To change a brush roller on a floor scrubber, a caretaker removes this plate by hand and draws the roller out sideways. The plate holds the roller's free end. With y from the deck's middle and z from the floor, it lies on the deck's end face, where an arm from z 97 to 116 has M5 threads at (−72, 106) and (−40, 106). The roller's axis is at (−41, 40), where an M6 screw fixes a bearing stub to the plate; the bearing pushes up with about 60 N, 20 mm inside it. A splash flap hangs from two M3 screws at (−70, 25) and (−28, 25). On one side a belt cover slopes from y −19 at z 114 to y 2 at z 58. Everything here is wet with detergent, and each machine has two, so 4,000 a year.

The plate hangs from two threads at the top and carries a small load at the bottom, so a flat sheet will do. Stainless 304 resists the detergent; laser cutting gives the outline without a tool.

The load acts 20 mm to one side: 60 × 20 = 1.2 N·m of bending. The weakest section runs through the two upper holes, where about 44 mm of width is left. In 3 mm sheet that is 66 mm³ and 18 MPa. The thickness also gives the M3 screws of the flap six turns of thread.

The upper holes are 5.5 mm, for M5 thumb screws, and the stub's hole is 6.6 mm.

The edge next to the belt cover slopes with it and stays about 6 mm away at the closest. The foot ends at z 17, clear of the floor. Rounded corners suit a part that is handled often, and it is powder-coated.

The model, in CadQuery:

```python
"""Idler plate."""

import cadquery as cq

ROLLER_Y = 41
ROLLER_D = 80
ROLLER_Z = ROLLER_D / 2
END_X = 256
END_T = 5
END_FACE = END_X + END_T
THUMB_SCREWS = ((-72, 106), (-40, 106))
FLAP_SCREWS = ((-70, 25), (-28, 25))

IDLER_AT = (-ROLLER_Y, ROLLER_Z)

plate = (
    cq.Workplane("YZ", origin=(END_FACE, 0, 0))
    .polyline([(-81, 17), (-4, 17), (-4, 58), (-30, 114), (-81, 114)])
    .close()
    .extrude(3)
    .edges(cq.selectors.NearestToPointSelector((END_FACE + 1.5, -4, 58)))
    .fillet(20)
    .edges(cq.selectors.NearestToPointSelector((END_FACE + 1.5, -30, 114)))
    .fillet(6)
    .edges("|X and (<Y or <Z)")
    .fillet(4)
)

for spots, d in ((THUMB_SCREWS, 5.5), ([IDLER_AT], 6.6), (FLAP_SCREWS, 3)):
    plate = plate.faces(">X").workplane(origin=(0, 0, 0)).pushPoints(spots).hole(d)

result = plate
```
